- Holds down a battery in a mobile robot, and comes off whenever the battery is changed.
- Datum: the steel deck's top face, under the middle of the battery; x across, y forward.
- Battery: 275 (x) × 165 (y) × 98 mm high, 8 kg.
- On top of it lies a foam pad, 230 × 50 × 4.5 mm, centred at y = −12. It should be squeezed to 3 mm.
- The deck has M4 threads at x = ±154.5, y = −26 and y = 2.
- Load: the battery thrown upward at three times its weight, 235 N.
- Indoor air; bare hands touch it.
- 100 a year.

With threads on both sides of the battery and a pad on top, the natural shape is a hat: two feet, two legs and a bridge. It is laser-cut from 1.9 mm mild steel, bent four times and zinc-plated. Square, sharp corners on its feet could cut bare hands, so these corners have a 3 mm radius, and all edges are deburred before plating.

It is 50 mm wide, like the pad. Inside it measures 276 mm across, which leaves 0.5 mm beside the battery at each end. It is 101 mm high, which squeezes the foam to 3 mm once the feet are screwed down. The foam takes up the battery's tolerance in height.

The 5 mm holes for M4 screws absorb the spread of four bends. The bridge works hardest. The battery's top stays flat while the bridge bows, so the load gathers at the ends of the pad: 118 N × 24 mm / 30 mm³ = 94 MPa. Spread evenly it could pass yield, so this is to be tested.

CAD program (build123d, mm):

```python
"""Battery strap. The brief's datum, on the deck under the battery's middle, lies at (0, 52, 99.11) here."""

from build123d import *

FAR = 700  # reach of cutting bodies
SKIRT_Z = 24
BLOCK_HEIGHT = 64
BASE_T = 6.35
PLATE_T = 4.76
STRAP_T = 1.9
DECK_Z = SKIRT_Z + BASE_T + BLOCK_HEIGHT
DECK_TOP = DECK_Z + PLATE_T
BATTERY = (275, 165, 98)
STRAP_Y = 40
STRAP_WIDTH = 50
STRAP_FOOT = 24
STRAP_CORNER = 3  # radius of the feet's corners, which bare hands touch
PAD = 3  # 4.5 mm foam, drawn as the strap squeezes it


def both(*points):
    """Each point and its mirror image in x."""
    return [(side * p[0], *p[1:]) for p in points for side in (-1, 1)]


def rounded(corners):
    """A face through corners (u, v, radius)."""
    face = Face(Wire.make_polygon([c[:2] for c in corners]))
    for u, v, radius in corners:
        if radius:
            face = face.fillet_2d(radius, [face.vertices().sort_by_distance((u, v, 0))[0]])
    return face if face.normal_at().Z > 0 else -face


def along_y(face, y0, y1):
    return Solid.extrude(Plane.XZ.offset(-y0) * face, (0, y1 - y0, 0))


def rod(d, at, way, length=FAR / 2):
    return Solid.make_cylinder(d / 2, length, Plane(at, z_dir=way))


Z = Vector(0, 0, 1)


def folded(path, thickness):
    """The section of a sheet that lies left of a path of square bends, each with an inside radius of one thickness."""
    points = [Vector(p) for p in path]
    lefts = [Z.cross((b - a).normalized()) for a, b in zip(points, points[1:])]
    near, far = [], []
    for k, p in enumerate(points):
        before, after = lefts[max(k - 1, 0)], lefts[min(k, len(lefts) - 1)]
        turn = round(before.cross(after).Z)
        q = p + (before + after if turn else before) * thickness
        near.append((p.X, p.Y, {0: 0, 1: 2, -1: 1}[turn] * thickness))
        far.append((q.X, q.Y, {0: 0, 1: 1, -1: 2}[turn] * thickness))
    return rounded(near + far[::-1])


def cut(*bodies):
    """Takes bodies away from the part being built."""
    add(list(bodies), mode=Mode.SUBTRACT, clean=False)


STRAP_HOLES = both(*((BATTERY[0] / 2 + STRAP_FOOT - 7, STRAP_Y + y) for y in (-14, 14)))
STRAP_PATH = [(-BATTERY[0] / 2 - STRAP_FOOT, DECK_TOP), (-BATTERY[0] / 2 - 0.5, DECK_TOP), (-BATTERY[0] / 2 - 0.5, DECK_TOP + BATTERY[2] + PAD)]
STRAP_PATH += [(-x, z) for x, z in reversed(STRAP_PATH)]

with BuildPart() as strap:
    add(along_y(folded(STRAP_PATH, STRAP_T), STRAP_Y - STRAP_WIDTH / 2, STRAP_Y + STRAP_WIDTH / 2))
    upright = strap.edges().filter_by(Axis.Z).sort_by(Axis.X)  # the feet's corners come first and last
    fillet([*upright[:2], *upright[-2:]], STRAP_CORNER)
    cut(*(rod(5, (x, y, 0), Z) for x, y in STRAP_HOLES))

result = strap.part
```
